At the tail of a palletizing robot's upper arm, a drive rod pulls on a pin. From the arm's middle, the right boss has a 30 mm bore from 58 to 70. On the left, a bush with a 30 bore passes through the other boss, 58 to 70 out, and ends 72 out. The rod's roller bearing, 30 bore, has its inner ring from 17.5 to 51.5 on the right. A cap with an M8 screw closes each end, and the left one must clamp bush, bearing and a spacer against the right boss. The pull is 15 kN in every cycle, for seven million cycles, and an estimated 29 kN in an emergency stop. Yearly need: 120.

Seven million pulls make fatigue the issue, so the pin gets no step, groove or cross hole: one ground diameter of 29.98, which slides into every bore. Taken as a beam between the bosses, with the load at the bearing's middle, it sees about 130 MPa in a cycle and 250 in an emergency stop. Real contact widths lower both. 42CrMo4 carries that.

The length is 141 mm. The right end is flush with its boss and seats on the cap. The left end stops 1 mm inside the bush, so the left cap presses on the bush and not on the pin. Each end is tapped M8, 18 deep. On the right the tap drill ends only 14 mm from the bending peak, where the moment is still about half, but the hole lies so near the axis that bending puts just 16 MPa on its wall in a cycle.

It is turned from bar with 0.8 lead-in chamfers, tapped, ground and blackened.

The model, in FreeCAD:

```python
"""Tail pin. Of one diameter, so that it has no notch. It seats on the right cap, and ends 1 short of the left one."""

import FreeCAD as App
import Part
from FreeCAD import Vector

SLIP = 0.02
LEAD = 0.8                                       # lead-in chamfer
PITCH = {3: 0.5, 4: 0.7, 5: 0.8, 6: 1, 8: 1.25, 10: 1.5, 12: 1.75, 16: 2, 20: 2.5}
TAP_DRILL = {3: 2.5, 4: 3.3, 5: 4.2, 6: 5, 8: 6.8, 10: 8.5, 12: 10.2, 16: 14, 20: 17.5}
BUSH_OUT = 2
N5006 = (30, 55, 34)
BOSS_OUT = 70


def tapped(shape, z, direction, m, depth):
    shape = shape.cut(Part.makeCylinder(m / 2, depth, Vector(0, 0, z), direction))
    return shape.cut(Part.makeCylinder(TAP_DRILL[m] / 2, depth + 3 * PITCH[m], Vector(0, 0, z), direction))


d, length = N5006[0] - SLIP, 2 * BOSS_OUT + BUSH_OUT - 1
m = 8
far_m = 8
start = 1 - BOSS_OUT - BUSH_OUT

part = Part.makeCylinder(d / 2, length, Vector(0, 0, start))
part = part.makeChamfer(LEAD, [e for e in part.Edges if isinstance(e.Curve, Part.Circle)])
for z, direction, thread in ((start, Vector(0, 0, 1), m), (start + length, Vector(0, 0, -1), far_m)):
    part = tapped(part, z, direction, thread, 2.25 * thread)

result = part
Part.show(result)
```
